This part closes the top and rear of a power module that slides into a bay, rear end first. Millimetres: x from the left side, y from the front, z from the underside.
- Finished body: 80 wide, 40 high, 195 long from the front panel's face; nothing proud of its long sides.
- Side walls: inner faces at x 0.8 and 79.2, tops at z 39.6, ending at y 186.
- M3 screws enter through both walls at (y, z) = (33.5, 35.5), (120, 35.5) and (182, 27). Another goes down at x 58, y 4.4 into the front panel.
- The front panel's face is at y 0. Its top flange lies under the roof from x 43.9 to 66.1, its right flange inside the right wall; both end at y 8.4.
- The mains inlet's flange stands 3 mm out from that face and reaches x 68 and z 35.25, its corners rounded to 1.5 mm.
- A fan fills the full height up to x 42.7 and y 28.8.
- The host's socket needs the lowest 12 mm at the rear.
- A service header must be reachable from above at x 45.6, y 184.5.
- 5 l/s of air enters at the rear; a 12 mm finger must not.
- Needed: 100,000 a year.

One stamping in 0.8 mm galvanised steel can be roof, rear grille and screw flanges at once, and at this volume a progressive die pays for itself.

The skirts drop inside the side walls with 0.05 mm to spare and carry collars tapped M3, so the screw heads can lie flush in the walls. The skirts end at z 31, except at the rear, where an ear runs down to z 23 to reach the lower screw. The roof is cut away round the fan.

At the front right, where the panel has no top flange, a lip runs down before it to z 35.5. That leaves 0.4 mm to the rounded corner of the inlet's flange; at z 35 the lip's lower corner would cut 0.02 mm into it.

The rear flange stops at z 14, above the socket. It has 52 square holes of 4.2 mm at a pitch of 5.4. That is 906 mm² open, so 5 l/s passes at 5.5 m/s, and the 1.2 mm webs are one and a half thicknesses, wide enough to punch. Wings wrap the corners behind the wall ends with a 3 mm slant, which leads the module into its bay. A 6.4 mm wide window, open to the rear, uncovers the service header.

CAD program (FreeCAD, mm):

```python
"""Cover."""

import math

import FreeCAD as App
import Part
from FreeCAD import Vector

W, L, H = 80, 195, 40
T, R = 0.8, 0.8  # sheet and inside bend radius
BEND, MID = T + R, T / 2
GAP = 0.05  # between sheets that lie on each other
RELIEF = 1.2
WALL_END = 186
CORNER = 3  # lead-in at the rear corners
TAB_L = 8.4
SIDE_SCREWS = [(33.5, 35.5), (120, 35.5), (182, 27)]  # y, z
TOP_SCREW = (58, 4.4)
SINK_D, SINK_HOLE, SINK_CONE = 5.5, 3.5, 120  # countersinks
COLLAR_H, M3 = 1, 3  # tapped collars
SKIRT_Z, EAR_Z, LIP_Z, GRILLE_Z = 31, 23, 35.5, 14  # lower edges of the cover's flanges; the lip clears the inlet
EAR_Y, LIP_X = 178.5, 67.3
WINDOW_X, WINDOW_W, WINDOW_Y = 45.6, 6.4, 177.6
VENT, VENT_PITCH, VENT_COUNT = 4.2, 5.4, (13, 4)
FAN_BAY, BAY_NOTCH = (42.9, 29), (7.5, 2.6)

X, Y, Z = Vector(1, 0, 0), Vector(0, 1, 0), Vector(0, 0, 1)


def folded(*points, t=T, r=R):
    """Section of a folded sheet, from the corners of its middle line."""
    points = [Vector(*p) for p in points]
    axis = (points[1] - points[0]).cross(points[2] - points[1])
    # all bends turn the same way, so the normals point to the inside
    normals = [axis.cross(b - a).normalize() for a, b in zip(points, points[1:])]
    sides, starts, ends = [], [], []
    for side, radius in ((1, r), (-1, r + t)):
        start = points[0] + normals[0] * (side * t / 2)
        end = points[-1] + normals[-1] * (side * t / 2)
        starts.append(start)
        ends.append(end)
        edges = []
        for p, m, n in zip(points[1:], normals, normals[1:]):
            center = p + (m + n) * ((r + t / 2) / (1 + m.dot(n)))
            bend = [center - d * radius for d in (m, (m + n).normalize(), n)]
            edges.append(Part.LineSegment(start, bend[0]).toShape())
            edges.append(Part.Arc(*bend).toShape())
            start = bend[2]
        edges.append(Part.LineSegment(start, end).toShape())
        sides.append(edges)
    inside, outside = sides
    first, last = Part.LineSegment(*starts).toShape(), Part.LineSegment(*ends).toShape()
    return Part.Face(Part.Wire([*inside, last, *outside[::-1], first]))


def rounded(box, axis, radius):
    """Box with its edges along the axis rounded."""
    edges = [e for e in box.Edges if abs(e.tangentAt(e.FirstParameter).dot(axis)) > 0.9]
    return box.makeFillet(radius, edges)


edge, top = T + GAP, H - MID
flat, rear, wing = edge + BEND, L - BEND, CORNER + 1.5

bay_x, bay_y = FAN_BAY
notch_x, notch_y = bay_x - BAY_NOTCH[0], bay_y + BAY_NOTCH[1]
outline = [
    (bay_x, 0), (LIP_X - RELIEF, 0), (LIP_X - RELIEF, 1.3), (LIP_X, 1.3), (LIP_X, R - GAP),
    (W - edge, R - GAP), (W - edge, TAB_L), (W - flat, TAB_L), (W - flat, WALL_END),
    (W - edge, WALL_END), (W - edge, rear - CORNER), (W - wing, rear), (wing, rear),
    (edge, rear - CORNER), (edge, WALL_END), (flat, WALL_END), (flat, bay_y),
    (notch_x, bay_y), (notch_x, notch_y), (bay_x, notch_y), (bay_x, 0),
]
cover = Part.Face(Part.makePolygon([Vector(x, y, H - T) for x, y in outline])).extrude(Z * T)
bay_corner = Vector(notch_x, bay_y, top)
cover = cover.makeFillet(1, [min(cover.Edges, key=lambda e: e.CenterOfMass.distanceToPoint(bay_corner))])

flanges = []
for x, way, start in ((edge + MID, 1, bay_y), (W - edge - MID, -1, TAB_L + RELIEF)):
    for y0, y1, z in ((start, EAR_Y - 2, SKIRT_Z), (EAR_Y, WALL_END - RELIEF, EAR_Z)):
        section = folded((x, y0, z), (x, y0, top), (x + 3 * way, y0, top))
        flanges.append(section.extrude(Y * (y1 - y0)))

# lip over the panel
section = folded((LIP_X, -GAP - MID, LIP_Z), (LIP_X, -GAP - MID, top), (LIP_X, 3, top))
flanges.append(section.extrude(X * (W - edge - LIP_X)))

# Rear grille, with wings round the corners
section = folded((wing, L - 3, top), (wing, L - MID, top), (wing, L - MID, GRILLE_Z))
flanges.append(section.extrude(X * (W - 2 * wing)))
a, b = MID + CORNER - 0.2, L - MID
section = folded(
    (MID, WALL_END + 0.3, GRILLE_Z), (MID, b - a + MID, GRILLE_Z), (a, b, GRILLE_Z),
    (W - a, b, GRILLE_Z), (W - MID, b - a + MID, GRILLE_Z), (W - MID, WALL_END + 0.3, GRILLE_Z),
)
flanges.append(section.extrude(Z * (H - BEND - GRILLE_Z)))
cover = cover.multiFuse(flanges)

vent = rounded(Part.makeBox(VENT, T, VENT, Vector(-VENT / 2, L - T, -VENT / 2)), Y, 0.5)
columns, rows = VENT_COUNT
vents = [
    vent.translated(Vector(
        W / 2 + (i - (columns - 1) / 2) * VENT_PITCH,
        0,
        GRILLE_Z + 11.9 + (j - (rows - 1) / 2) * VENT_PITCH,
    ))
    for i in range(columns)
    for j in range(rows)
]
cover = cover.cut(Part.makeCompound(vents))

window = Part.makeBox(
    WINDOW_W, 2 * (L - WINDOW_Y), BEND, Vector(WINDOW_X - WINDOW_W / 2, WINDOW_Y, H - BEND)
)
notch = Part.makeBox(3.8, 1.6, T, Vector(TOP_SCREW[0] - 1.9, -0.8, H - T))
cover = cover.cut(rounded(window, Z, 1)).cut(rounded(notch, Z, 0.4))

# Extruded holes, tapped M3
collars, holes = [], []
for x, way in ((edge, X), (W - edge, -X)):
    for y, z in SIDE_SCREWS:
        seat = Vector(x, y, z)
        collars.append(Part.makeCylinder((M3 + T) / 2, T + COLLAR_H, seat, way))
        holes.append(Part.makeCylinder(M3 / 2, T + COLLAR_H, seat, way))
cover = cover.multiFuse(collars).cut(Part.makeCompound(holes))

seat = Vector(*TOP_SCREW, H)
sink_h = SINK_D / 2 / math.tan(math.radians(SINK_CONE / 2))
cover = cover.cut(Part.makeCylinder(SINK_HOLE / 2, T + 0.01, seat, -Z))
cover = cover.cut(Part.makeCone(SINK_D / 2, 0, sink_h, seat, -Z))

result = cover.removeSplitter()
Part.show(result)
```
